Two flat cables, each 7.5 mm wide and 0.25 mm thick, lie one on the other and must follow a plotter's upright as it travels 215 mm under a deck. This part leads them from their rolling loop, over a drive belt and up the upright's face.

Distances are from that face and from the upright's centre line; heights are from the table. The cables arrive 24 mm high in a lane 35 mm off the face. They rise against the face, centred 8 mm behind the centre line. They are clamped 1 mm ahead of it, by an M3 screw 22.5 mm off the face. The belt occupies 0 to 14 mm off the face, up to 19.5 mm high. The deck is 31 to 33 mm high, and its slot leaves 2.5 mm beside the face. M3 threads wait 16.5 and 23 mm behind the centre line, 24 mm high. A 6 mm screw head sits on the centre line at that height. Make 1,500 yearly.

The loads are only cable drag, so 1 mm steel, laser-cut and bent once, is enough. Tumbling rounds the edges that the cables touch.

The arm runs out 39 mm from its back, with its underside 24 mm high, 4.5 mm above the belt. Near the upright it is only 8 mm wide, which leaves 1 mm beside the neighbouring screw head. Farther out it widens to 18 mm for the clamp, whose screw goes into a pressed-in nut.

The cables lie under the arm and turn up round the outside of the bend, a 2 mm radius. A blade then covers them up to 35 mm, right through the deck's slot, so the slot's edge can't rub them. Washers of 0.5 mm hold the blade off the upright by the thickness of the pair.

The fixing ear stands behind the arm, where a straight driver reaches both screws. A round relief separates the bend from the ear.

The part in OpenSCAD (millimetres):

```openscad
// Cable arm. Carries the flat cables over the left belt; its blade shuts them in
// against the upright, right through the deck's slot. Origin: on the table, under
// the upright's centre line and 195 mm from its face; x runs to the rear, y toward
// the face, z up.

$fn = 96;
eps = 0.01;

SHEET = 2;
PLATE = 3;
THIN = 1;
THIN_R = 1;
CORNER_R = 2;
CLEAR_M3 = 3.4;
SMALL_CLINCH_HOLE = 4.2;
BLOCK_HEIGHT = 10;
BASE_WIDTH = 420;
WALL_Y = BASE_WIDTH / 2 - SHEET;  // inside of the side walls
UPRIGHT_Y = WALL_Y - BLOCK_HEIGHT;  // outer face
BRACKET_Y = UPRIGHT_Y - PLATE;  // the upright's face, against which the cables rise
RIBBON = 0.25;
RIBBON_LANE_Y = 160;
RIBBON_RISER_X = 8;
FINGER_WIDTH = 8;
FINGER_FOOT = 7;
FINGER_NECK = 5;
FINGER_REACH = (FINGER_FOOT + FINGER_WIDTH) / 2 + FINGER_NECK;  // from the clamp's screw to the middle of the cables
ARM_WIDTH = 8;
ARM_HEAD_X = -6;
ARM_HEAD_Y = [155.5, 177.5];
ARM_EAR = 3.5;
ARM_EAR_Z = [21, 30];
ARM_TOP = 35;
ARM_Z = 24;
ARM_BACK = BRACKET_Y - 2 * RIBBON;
ARM_CLAMP_X = -1;
ARM_SCREWS = [for (x = [16.5, 23]) [x, ARM_Z]];  // on the upright's heel, where a straight driver passes the arm

outer = THIN + THIN_R;
front = RIBBON_RISER_X - ARM_WIDTH / 2;
rear = RIBBON_RISER_X + ARM_WIDTH / 2;
bend_y = ARM_BACK - outer;
bend_z = ARM_Z + outer;
ear_x = ARM_SCREWS[1][0] + ARM_EAR;

function xy(p) = [p[0], p[1]];
function toward(a, b) = (b - a) / norm(b - a);

// The points of a right-angled corner at p, rounded to radius r.
function corner(before, p, after, r) =
    let (u = toward(p, before), v = toward(p, after))
    r == 0 ? [p] :
    [for (i = [0 : $fn / 4])
        let (t = 360 * i / $fn)
        p + r * (u * (1 - sin(t)) + v * (1 - cos(t)))];

// A polygon with right-angled corners, each given as [x, y, radius].
module rounded_polygon(corners) {
    n = len(corners);
    polygon([
        for (i = [0 : n - 1])
            each corner(xy(corners[(i + n - 1) % n]), xy(corners[i]),
                        xy(corners[(i + 1) % n]), corners[i][2])
    ]);
}

module face() {
    translate([0, ARM_BACK, 0])
        rotate([90, 0, 0])
            linear_extrude(THIN)
                difference() {
                    rounded_polygon([
                        [front, bend_z, 0],
                        [rear + THIN, bend_z, 0],
                        [rear + THIN, ARM_EAR_Z[0], 0.5],
                        [ear_x, ARM_EAR_Z[0], CORNER_R],
                        [ear_x, ARM_EAR_Z[1], CORNER_R],
                        [rear, ARM_EAR_Z[1], 0.5],
                        [rear, ARM_TOP, 0.5],
                        [front, ARM_TOP, 0.5]
                    ]);
                    translate([rear + THIN / 2, bend_z])  // bend relief
                        circle(d = THIN);
                    for (p = ARM_SCREWS)
                        translate(p)
                            circle(d = CLEAR_M3);
                }
}

// A right-angle bend, running a little way into the sheet at both ends.
module bend() {
    translate([front, bend_y, bend_z])
        rotate([90, 0, 90])
            linear_extrude(ARM_WIDTH) {
                intersection() {
                    difference() {
                        circle(outer);
                        circle(THIN_R);
                    }
                    translate([0, -outer])
                        square(outer);
                }
                translate([THIN_R, 0])
                    square([THIN, eps]);
                translate([-eps, -outer])
                    square([eps, THIN]);
            }
}

module reach() {
    translate([0, 0, ARM_Z])
        linear_extrude(THIN)
            difference() {
                rounded_polygon([
                    [rear, bend_y, 0],
                    [front, bend_y, 0],
                    [front, ARM_HEAD_Y[1], CORNER_R],
                    [ARM_HEAD_X, ARM_HEAD_Y[1], CORNER_R],
                    [ARM_HEAD_X, ARM_HEAD_Y[0], CORNER_R],
                    [rear, ARM_HEAD_Y[0], CORNER_R]
                ]);
                translate([ARM_CLAMP_X, RIBBON_LANE_Y + FINGER_REACH])
                    circle(d = SMALL_CLINCH_HOLE);
            }
}

union() {
    face();
    bend();
    reach();
}
```
